This is the front right half of the weather cover on a rover's tilting camera bar. Measure in millimetres from the tilt axis at mid-bar: out to the right, up, and forward. A camera plate's front lies 48 forward; M3 screws come through it at (34, 32), (106, 8) and (172, 8). Lenses 36.5 across look out at (45, -10) and at (0, 11), on the joint with the left half. A bezel 42 across, with a 37 mm bore, is glued into the skin at (141, -10), round a 36 mm lens. The outer camera sees through a 44 x 37 x 1 window, rounded at both ends, at (250, -9); before it turns a 120 mm filter wheel centred at (250, 36), its front 70 forward. A yoke arm fills 72 to 86 out, below, as the bar tilts. A cable loom under 8 mm thick comes up into the bar at its middle, also from below. The rear cover begins 14 forward below height 4, and 40 forward above height 30. Ash and rain; two a year.

The filter wheel sets the shape: a round pod about 140 mm across encloses it, and a slimmer bar runs from there to the middle. Laminating such a blended skin would need a mould, so at two a year it is powder-printed in PA12 with 2 mm walls, then painted.

The pod's front stands 75.5 mm forward, which leaves 3.5 mm inside before the wheel. The window drops into a 1 mm recess, flush with the skin, and rests on a ledge about 2 mm wide. Lens holes are 38 mm, and the bezel's bore leaves 0.5 mm round its lens, so the shell never touches a lens and can't push a camera out of line.

Three 9 mm bosses reach back to the camera plate and take heat-set inserts, with the screws coming from behind, so the front shows none. The yoke's slot leaves 2 mm on each side of the arm. The edge stops 0.3 mm short of mid-bar for paint and print tolerance.

Print and lens clearances alone would let rain in: the joints with the left half and the rear cover are 0.6 mm wide across the top, and the gaps round the three lenses 0.5 to 0.75 mm. So both joints are filled with a bead of silicone sealant once all the covers are on; it must be cut to take them off, and renewed afterwards. Each of these lenses gets a ring of soft closed-cell foam, 35 mm inside, 46 outside and 13 thick, squeezed into the 11 mm between camera plate and skin. The plate ends 27 mm below the tilt axis, so it doesn't back the lowest part of the rings at (45, -10) and (141, -10); these two are also glued to the inside of the skin. There the skin starts to slope 21 mm below the centre of the lens at (45, -10), so that ring is trimmed by 2 mm at its lowest edge. The slots below must stay open for the arm and the cable, so some ash will still get in. The arm's slot also runs up the front skin, to 20 mm below the tilt axis, so rain gets in there when the bar looks up; in rain, keep it looking down.

The part in CadQuery (millimetres):

```python
"""Right face. The origin is the tilt axis at mid-bar; x points left, y backward and z up, so this half lies at negative x."""

import cadquery as cq

PRINT_PLAY = .3  # round a printed piece
WALL = 2
ARM_X = 72
ARM_T = 14
POD_X, POD_Z, FACE_Y, BACK_Y, BLEND_R = 250, 36, -61, 102, 25
HEAD_SEAM_JOG, HEAD_SEAM = [(-14, 4), (-40, 30)], .6  # y, z: the seam steps forward on the side of each pod; silicone fills it
HEAD_ROWS = [(-76, 70, -38, 58), (-20, 72, -45, 66), (50, 68, -35, 66), (124, 57, -4, 58)]  # y, pod radius, the bar's bottom and top
FILTER_R = 45
NAV_AT = [(-45, -10), (0, 11), (45, -10)]
WIDE_AT = [(-POD_X, POD_Z - FILTER_R), (POD_X, POD_Z - FILTER_R)]
THERMAL_AT = (141, -10)
WINDOW_D = 38  # a foam ring behind the skin shuts the gap round the lens
NARROW_D = 42
POD_WINDOW = (44, 37)
BENCH_Y = -44
BENCH_T = 4
FACE_BOSSES = [(34, 32), (106, 8), (172, 8)]
INSERT_D = 4


def block(x, y, z):
    center = tuple(sum(span) / 2 for span in (x, y, z))
    return cq.Workplane("XY", origin=center).box(*(abs(span[1] - span[0]) for span in (x, y, z)))


def bench(z):
    """A workplane that faces forward, z in front of the bench."""
    return cq.Workplane("XZ", origin=(0, BENCH_Y - z, 0))


def head_section(y, r, low, high, wall):
    points = [(-1 - wall, low + wall), (165, low + wall), (POD_X, POD_Z - r + 44 + wall), (POD_X, high - wall), (-1 - wall, high - wall)]
    section = (
        cq.Sketch()
        .push([(POD_X, POD_Z)])
        .circle(r - wall)
        .reset()
        .polygon([*points, points[0]])
        .clean()
        .vertices(cq.selectors.BoxSelector((170, -200, -1), (POD_X, 200, 1)))
        .fillet(BLEND_R + wall)
        .reset()
        .vertices(cq.selectors.NearestToPointSelector((165, low, 0)))
        .fillet(40 - wall)
        .reset()
    )
    return section.faces().val().outerWire().moved(cq.Plane.named("XZ", (0, y, 0)).location)


def head(wall=0):
    """The left half of the camera bar, or the room inside that wall. The pod stands proud of the bar at both ends."""
    (front, r0, *_), (back, r1, *_) = HEAD_ROWS[0], HEAD_ROWS[-1]
    half = cq.Workplane(obj=cq.Solid.makeLoft([head_section(*row, wall) for row in HEAD_ROWS]))
    for y, way, rim, proud, foot in ((front + .5, -1, r0 - 2, FACE_Y - front - .5, r0 + 9), (back - .5, 1, r1 - 5, back - BACK_Y - .5, r1 + 14)):
        profile = [(0, -wall), (2 * rim - wall, -wall), (2 * foot - wall, -proud - wall), (600, -proud - wall), (600, 5), (0, 5)]
        end = (
            cq.Workplane("YZ", origin=(POD_X, y, POD_Z))
            .polyline([(way * z, d / 2) for d, z in profile])
            .close()
            .revolve(360, (0, 0, 0), (1, 0, 0))
        )
        half = half.cut(end)
    wedge = (
        cq.Workplane("YZ")
        .polyline([(FACE_Y - 1, -31 + 1.5 * wall), (FACE_Y + 14, -46 + 1.5 * wall), (FACE_Y - 1, -50)])
        .close()
        .extrude(ARM_X + wall, both=True)
    )
    return half.cut(wedge)


def head_shell():
    """The wall before the seam, with the slots of the yoke's arm and of the cable."""
    low, high = ((y - HEAD_SEAM / 2, z - HEAD_SEAM) for y, z in HEAD_SEAM_JOG)
    before = (
        cq.Workplane("YZ", origin=(HEAD_SEAM / 2, 0, 0))
        .polyline([(low[0], -100), low, high, (high[0], 200), (-200, 200), (-200, -100)])
        .close()
        .extrude(400)
        .edges("|X")
        .fillet(20)
    )
    return (
        head()
        .intersect(before)
        .cut(head(WALL))
        .cut(block((ARM_X - 2, ARM_X + ARM_T + 2), (FACE_Y - 1, 74), (-60, -20)))
        .cut(block((-1, 8), (-52, 50), (-60, -20)))
    )


def face_shell():
    front = HEAD_ROWS[0][0] + .5
    shell = (
        head_shell()
        .union(bench(BENCH_T).pushPoints(FACE_BOSSES).circle(9 / 2).extrude(BENCH_Y - FACE_Y - 1 - BENCH_T))
        .cut(bench(BENCH_T).pushPoints(FACE_BOSSES).circle(INSERT_D / 2).extrude(7))
    )
    for at, d in [(NAV_AT[1], WINDOW_D), (NAV_AT[2], WINDOW_D), (THERMAL_AT, NARROW_D + PRINT_PLAY)]:
        shell = shell.cut(bench(20).pushPoints([at]).circle(d / 2).extrude(-6))
    for y, grow, depth in ((front - 1, PRINT_PLAY, 2), (front, -4, WALL + 1)):
        window = (
            cq.Workplane("XZ", origin=(0, y, 0))
            .pushPoints([WIDE_AT[1]])
            .slot2D(POD_WINDOW[0] + grow, POD_WINDOW[1] + grow)
            .extrude(-depth)
        )
        shell = shell.cut(window)
    return shell


result = face_shell().mirror("YZ")
```
